One plate a year, joining a contest robot's base to the tower above. Datum: centre, x across, y rearward, mm.

- Above: 3 mm boards reaching radius 102, with tongues on lines 22.5° either side of forward, radius 42–56 and 68–82; at y ±11.5, |x| 44–55 and 74–92; at x ±37.5, y −9 to 3.
- Below, tongues 3.5 long: 6 mm drive walls, dry, x ±64, |y| 14–28; 4 mm sonar plates, 22 wide, at (0, −84.6) and (±50.4, −77.8), the outer two turned 17° outward; their 4 mm braces, square to them, 12 long, at (±61.6, −59.7).
- M4 posts from below: (±44, −21), (±62, 66).
- Battery socket 16 × 8 at (0, 70), M3 screws 25 apart; its leads rise at the rear edge.
- 12 mm bushes: (−42, 80), (42, 48), (42, 80).
- Leads: six down the tower's core, three at (50, 20.5).
- 100 N down through the tower.

The tower needs deep joints from above, while the walls and sonar plates only need shallow ones from below. So the tower's mortises go right through the 6 mm plywood, and the lower ones are blind, 3.8 mm deep for 3.5 mm tongues, with 2.2 mm of wood left over them. The plate is routed underside up for these.

The disc is 210 mm across, which leaves at least 2 mm outside the boards' ends. Mortises are 0.2 mm wider than the boards, with 1.3 mm corner radii for the cutter. Those for the dry walls are 1.8 mm longer than the tongues, so that the walls slip out.

The post holes are 5.4 mm, a press fit for the 5.5 mm barrels of M4 T-nuts driven in from above. A 46 × 20 mm duct takes the core's leads, a 14 × 7 mm slot the other three, and a notch 12 mm wide and 20 mm deep in the rear edge the battery's.

The part in FreeCAD (millimetres):

```python
"""Upper deck."""

import FreeCAD as App
import Part
from FreeCAD import Vector


def place(x, y, turn=0):
    """A place on the deck's plane, turned about z."""
    return App.Placement(Vector(x, y, 0), App.Rotation(Vector(0, 0, 1), turn))


THICK, MEDIUM, THIN = 6, 4, 3
FIT = 0.2  # gap across a mortise, over the sheet's measured thickness
RELIEF = 1.3  # radius in the corners of mortises and at the roots of tenons
BLIND_MORTISE = 3.8
CLEAR = {2: 2.4, 3: 3.4, 4: 4.5, 5: 5.5}  # clearance holes by thread
DECK_D = 210
WALL_X = 61
WALL_TENONS = [(-28, -14), (14, 28)]
WALL_ENDS = 1.8  # the walls' mortises are this much longer than their dry tenons, whose corners then have 0.2 of play
POSTS = [(s * x, y) for x, y in ((44, -21), (62, 66)) for s in (-1, 1)]
VANE_ANGLE = 22.5
VANE_TENONS = [(42, 56), (68, 82)]
SLOT_W = 20
WING_IN = 39
WING_TENONS = [(44, 55), (74, 92)]
WING_Y = SLOT_W / 2 + THIN
SLOT_WALL_TENON = (-9, 3)
T_NUT_BARREL = (5.5, 5.2)
T_NUT_HOLE = T_NUT_BARREL[0] - 0.1
DUCT_HOLE, DUCT_Y = (46, 20), -6
FAN_LEAD_HOLE, CLIP_RISE = (14, 7), 7.5
FAN_LEAD_AT = (50, WING_Y + CLIP_RISE)
SONAR_Y = -86.6
SIDE_SONAR = (51, -79.7)
SIDE_SONAR_TURN = 17
SONAR_NOTCH = (28, 7)
SONAR_TENON = (-11, 11)
KNEE_TENON = (6, 18)
XT60 = (16, 8, 16)
XT60_Y = 70
XT60_HOLES = 25
XT60_SCREWS = [(s * XT60_HOLES / 2, XT60_Y) for s in (-1, 1)]
LEAD_NOTCH = (12, 20)  # for the battery's leads, in the upper deck's rear edge
BUSH_D = 12
BUTTON_AT, MAIN_SWITCH_AT, FUSE_AT = (-42, 80), (42, 48), (42, 80)
VANE_LINES = [place(0, 0, -90 + s * VANE_ANGLE) for s in (-1, 1)]
WING_LINES = [place(0, THIN / 2 - WING_Y, a) for a in (180, 0)]
BACK_LINE = place(0, WING_Y - THIN / 2)
BACK_TENONS = [(-b, -a) for a, b in WING_TENONS[::-1]] + WING_TENONS
SLOT_WALL_LINES = [place(s * (WING_IN - THIN / 2), 0, 90) for s in (-1, 1)]
WALL_LINES = [place(s * (WALL_X + THICK / 2), 0, -s * 90) for s in (-1, 1)]
SONAR_SPOTS = [place(-SIDE_SONAR[0], SIDE_SONAR[1], -SIDE_SONAR_TURN), place(0, SONAR_Y), place(*SIDE_SONAR, SIDE_SONAR_TURN)]
SONAR_LINES = [spot * place(0, MEDIUM / 2) for spot in SONAR_SPOTS]
KNEE_LINES = [spot * place(s * (SONAR_NOTCH[0] + MEDIUM) / 2, MEDIUM, 90) for s, spot in zip((-1, 1), SONAR_SPOTS[::2])]


def rounded_box(length, width, height, radius, placement):
    """A box with rounded upright edges, centred on its place and standing on z = 0."""
    box = Part.makeBox(length, width, height, Vector(-length / 2, -width / 2, 0))
    upright = [e for e in box.Edges if e.BoundBox.ZLength > height / 2]
    return box.makeFillet(radius, upright).transformed(placement.toMatrix())


def slot(length, width, height, x, y):
    """A slot along x with round ends, centred on x, y."""
    r = width / 2
    a = length / 2 - r
    edges = [
        Part.LineSegment(Vector(x - a, y - r, 0), Vector(x + a, y - r, 0)).toShape(),
        Part.Arc(Vector(x + a, y - r, 0), Vector(x + a + r, y, 0), Vector(x + a, y + r, 0)).toShape(),
        Part.LineSegment(Vector(x + a, y + r, 0), Vector(x - a, y + r, 0)).toShape(),
        Part.Arc(Vector(x - a, y + r, 0), Vector(x - a - r, y, 0), Vector(x - a, y - r, 0)).toShape(),
    ]
    return Part.Face(Part.Wire(edges)).extrude(Vector(0, 0, height))


def hole(radius, x, y):
    return Part.makeCylinder(radius, THICK, Vector(x, y, 0))


def mortises(lines, spans, thickness, depth, ends=2 * RELIEF):
    """The mortises for the tenons of boards that stand on these lines."""
    return [
        rounded_box(b - a + ends, thickness + FIT, depth, RELIEF, line * place((a + b) / 2, 0))
        for a, b in spans
        for line in lines
    ]


def tower_mortises(count):
    """The tower's plan of mortises: count for each vane or wing, from the centre out; this deck has two."""
    cuts = mortises(VANE_LINES, VANE_TENONS[:count], THIN, THICK)
    cuts += mortises(WING_LINES, WING_TENONS[:count], THIN, THICK)
    cuts += mortises([BACK_LINE], BACK_TENONS[2 - count:2 + count], THIN, THICK)
    cuts += mortises(SLOT_WALL_LINES, [SLOT_WALL_TENON], THIN, THICK)
    return cuts


deck = Part.makeCylinder(DECK_D / 2, THICK)

cuts = tower_mortises(2)
cuts.append(rounded_box(*DUCT_HOLE, THICK, 5, place(0, DUCT_Y)))
cuts.append(slot(*FAN_LEAD_HOLE, THICK, *FAN_LEAD_AT))
cuts.append(rounded_box(XT60[0] + 0.8, XT60[1] + 0.8, THICK, RELIEF, place(0, XT60_Y)))
cuts.append(rounded_box(LEAD_NOTCH[0], 2 * LEAD_NOTCH[1], THICK, 4, place(0, DECK_D / 2)))

cuts += mortises(WALL_LINES, WALL_TENONS, THICK, BLIND_MORTISE, WALL_ENDS)
cuts += mortises(SONAR_LINES, [SONAR_TENON], MEDIUM, BLIND_MORTISE)
cuts += mortises(KNEE_LINES, [KNEE_TENON], MEDIUM, BLIND_MORTISE)

cuts += [hole(T_NUT_HOLE / 2, x, y) for x, y in POSTS]
cuts += [hole(CLEAR[3] / 2, x, y) for x, y in XT60_SCREWS]
cuts += [hole(BUSH_D / 2 + 0.25, x, y) for x, y in (BUTTON_AT, MAIN_SWITCH_AT, FUSE_AT)]

result = deck.cut(cuts)
Part.show(result)
```
